The open end of a robot's shoulder joint needs a removable cover that keeps out hose jets. The housing is a 120 mm barrel cut at 22°; take as datum the point where its axis meets the cut. Round the cut runs a seat for a 3 mm foam seal, to be squeezed to 2 mm, and inside it a machined lip, 3.6 mm high and 123 × 114.2 mm outside, its centre 1.15 mm up the slope from the datum. Three posts with M3 threads stand 16.5 mm from the axis: two at ±60° from the high side, their tops 44.6 mm above the datum, and one opposite, at 34.6 mm. Their heights vary by a few tenths. An 84 mm circuit board lies 26.6 mm above the datum, with wires arching 25 mm over it near the axis. It is a visible part and gets knocked. Make 500 a year.

The posts' heights vary too much to set a seal that is squeezed by only 1 mm. So the cap stops on eight ribs against the machined lip, and stays 1.2 mm clear of the posts.

Three wells take shoulder screws with 6 mm springs under their heads, which press the cap down whatever the posts' height. A step in each well meets the screw's head after 0.25 mm of lift. A knock tips the cap, and its far rim then lifts about twice as far, 0.5 mm of the seal's 1 mm. With 0.4 mm at the steps the rim would lift 0.8 mm, and over posts that stand more than 0.1 mm high, the seal could open until the springs push the cap back. With 0.25 mm it stays shut with posts up to 0.2 mm off either way: over high ones the rim lifts 0.9 mm, and over low ones the heads still clear the steps by 0.05 mm, so that the springs do the pressing.

A silicone plug in each well's mouth keeps jets from the screw's hole. Its 9.4 mm bead is squeezed in a bore of about 8.7 mm.

PC-ABS, injection moulded, is tough and needs no paint. The wall is 2.2 mm. The outside tapers from a 120 mm wide foot to 84 mm, ends parallel to the cut and has a 12 mm edge radius. Since the end slopes with the posts, all three wells are equally deep, about 15.5 mm. They have 1° of draft and open upward, so the mould needs no slides.

CAD program (FreeCAD, mm):

```python
"""Shoulder cap."""

import math
import FreeCAD as App
import Part
from FreeCAD import Vector

LEAD = 0.5  # lead-in chamfer
WALL = 5  # cast joint housings
SLANT = 22  # of the cap's seam and end face
SLOPE = math.tan(math.radians(SLANT))
STRETCH = 1 / math.cos(math.radians(SLANT))
CAP_WALL = 2.2
LIP_HEIGHT = 3.6
RIBS, RIB, RIB_DRAFT = 8, 1, 0.5  # on which a cap lands on the lip
GASKET_GAP = 2
POST_RADIUS, POST_ANGLES = 16.5, (60, 180, 300)  # posts that carry a cap
POST_STEP = 10  # the posts on the neck's side are longer by this
POST_GAP = 1.2  # the cap stays clear of its posts, so that their height doesn't count in the gasket's squeeze
WELL, WELL_MOUTH, WELL_FLOOR, WELL_HOLE, WELL_WALL = 6.4, 8.5, 2, 4.5, 1.5  # for the cap's springs and screws
SHOULDER_SCREW = (4, 10)
SPRING_FITTED = SHOULDER_SCREW[1] - POST_GAP - WELL_FLOOR
CAP_LIFT = 0.25  # from a well's step to its screw's head, which stops a cap that is knocked; the far rim lifts twice as far, and the gasket must stay shut
WELL_STEP = SPRING_FITTED - CAP_LIFT
ROOT_RADIUS = 0.8  # inside corners of the mouldings
DRAFT = 1

CARRIER_WALL = 13
SHIELD_SPIGOT = 3
SHIELD = 7
PLATE, BOARD_LIFT, BOARD = 3, 3, 1.6


class Drive:
    """The heights at which the parts behind a joint's gear lie, up to the board's top."""

    def __init__(self, ring_back, winding, stack, standoff):
        self.wall = ring_back + CARRIER_WALL
        self.stack_front = self.wall + 1 + winding
        self.stack_back = self.stack_front + stack
        self.end = self.stack_back + winding + 1 + SHIELD_SPIGOT
        self.shield = self.end + SHIELD
        self.plate = self.shield + standoff
        self.board = self.plate + PLATE + BOARD_LIFT
        self.board_top = self.board + BOARD


SHOULDER = Drive(ring_back=34, winding=5, stack=21, standoff=25)


class Cap:
    """Rows (height over the seam, x of the centre, radius) and the radius of the end's edge."""

    def __init__(self, rows, edge):
        self.rows, self.edge = rows, edge
        self.r, self.rise = rows[0][2], rows[-1][0]


CAP_FOOT = GASKET_GAP * STRETCH
SHOULDER_CAP = Cap(((CAP_FOOT, 0, 60), (30, -5, 53), (60, -13, 42)), 12)


class Housing:
    """A barrel along z with a neck along +x. seam: z of the cap's seam on the barrel's axis."""

    def __init__(self, drive, cap, seam, post):
        self.drive, self.cap, self.seam, self.post = drive, cap, seam, post
        self.r = cap.r


SHOULDER_HOUSING = Housing(SHOULDER, SHOULDER_CAP, seam=96, post=8)


def spaced(count, first=0):
    return [first + k * 360 / count for k in range(count)]


def slant_plane(height, x=0):
    """A plane parallel to a cap's seam, at that height over it."""
    return App.Placement(Vector(x, 0, height + x * SLOPE), App.Rotation(Vector(0, 1, 0), -SLANT))


def space_over(height):
    """A block that fills the space over a slanted plane."""
    block = Part.makeBox(400, 400, 400, Vector(-200, -200, 0))
    return block.transformed(slant_plane(height).toMatrix())


def slanted(rows, edge=0):
    """A body lofted through slanted sections that look round along z; edge rounds its end."""
    sections = []
    for height, x, r in rows:
        section = Part.Wire([Part.Ellipse(Vector(0, 0, 0), r * STRETCH, r).toShape()])
        section.Placement = slant_plane(height, x)
        sections.append(section)
    body = Part.makeLoft(sections, True, False, False, 8)
    if edge:
        ends = [f for f in body.Faces if isinstance(f.Surface, Part.Plane)]
        end = max(ends, key=lambda f: f.CenterOfMass.z)
        body = body.makeFillet(edge, end.Edges)
    return body


def inset(rows, wall, floor=0):
    """The rows of the room inside a slanted body, under an end wall of that thickness."""
    (h0, x0, r0), (h1, x1, r1) = rows[-2:]
    back = floor * STRETCH / (h1 - h0)
    return [(h, x, r - wall) for h, x, r in (*rows[:-1], (h1 - floor * STRETCH, x1 + (x0 - x1) * back, r1 + (r0 - r1) * back))]


def posts(h):
    """(x, y, length, height of the cap's boss over the seam's centre) of each post that carries the cap."""
    spots = [(POST_RADIUS * math.cos(math.radians(a)), POST_RADIUS * math.sin(math.radians(a))) for a in POST_ANGLES]
    return [(x, y, length, h.drive.board_top + length + POST_GAP - h.seam) for x, y in spots for length in [h.post + POST_STEP * (x > 0)]]


def drafted(d, length, base):
    """A cone that widens upward from its base."""
    return Part.makeCone(d / 2, d / 2 + length * math.tan(math.radians(DRAFT)), length, base)


def cap_bosses(h, rise):
    bosses = []
    for x, y, _, top in posts(h):
        for d, start in ((WELL, 0), (WELL_MOUTH, WELL_STEP)):
            bosses.append(drafted(d + 2 * WELL_WALL, 20, Vector(x, y, top + start)))
    return bosses[0].multiFuse(bosses[1:]).cut(space_over(rise - 1.5))


def cap_wells(h):
    wells = []
    for x, y, _, top in posts(h):
        wells.append(drafted(WELL, 20, Vector(x, y, top + WELL_FLOOR)))
        wells.append(drafted(WELL_MOUTH, 20, Vector(x, y, top + WELL_FLOOR + WELL_STEP)))
        wells.append(Part.makeCylinder(WELL_HOLE / 2, WELL_FLOOR, Vector(x, y, top)))
    return wells[0].multiFuse(wells[1:])


def stop_ribs(r):
    """They land on the housing's lip, and so set the gasket's squeeze."""
    length = 60
    sections = []
    for z, grow in ((0, 0), (length, length * math.tan(math.radians(RIB_DRAFT)))):
        x0, x1, y = -grow, 2 * WALL + grow, RIB / 2 + grow
        corners = [(x0, -y), (x1, -y), (x1, y), (x0, y), (x0, -y)]
        sections.append(Part.makePolygon([Vector(px, py, z - LIP_HEIGHT) for px, py in corners]))
    rib = Part.makeLoft(sections, True, True)
    landing = LIP_HEIGHT * STRETCH
    ribs = []
    for angle in spaced(RIBS, 180 / RIBS):
        turn = App.Rotation(Vector(0, 0, 1), angle)
        foot = turn.multVec(Vector(r - WALL - LEAD, 0, 0))
        place = App.Placement(Vector(foot.x, foot.y, landing + foot.x * SLOPE), turn)
        ribs.append(rib.transformed(place.toMatrix()))
    return Part.makeCompound(ribs).common(space_over(landing))


def cap_room(h):
    room = slanted(inset(h.cap.rows, CAP_WALL, CAP_WALL), h.cap.edge - CAP_WALL)
    room = room.cut(cap_bosses(h, h.cap.rise))
    roots = []
    for face in room.Faces:
        outer = face.OuterWire
        for wire in face.Wires:
            if not wire.isSame(outer):
                roots += wire.Edges
    room = room.makeFillet(ROOT_RADIUS, roots)
    return room.cut(stop_ribs(h.r))


def cap_skin(h):
    return slanted(h.cap.rows, h.cap.edge).cut(cap_wells(h))


def cap(h):
    return cap_skin(h).cut(cap_room(h))


result = cap(SHOULDER_HOUSING)
Part.show(result)
```
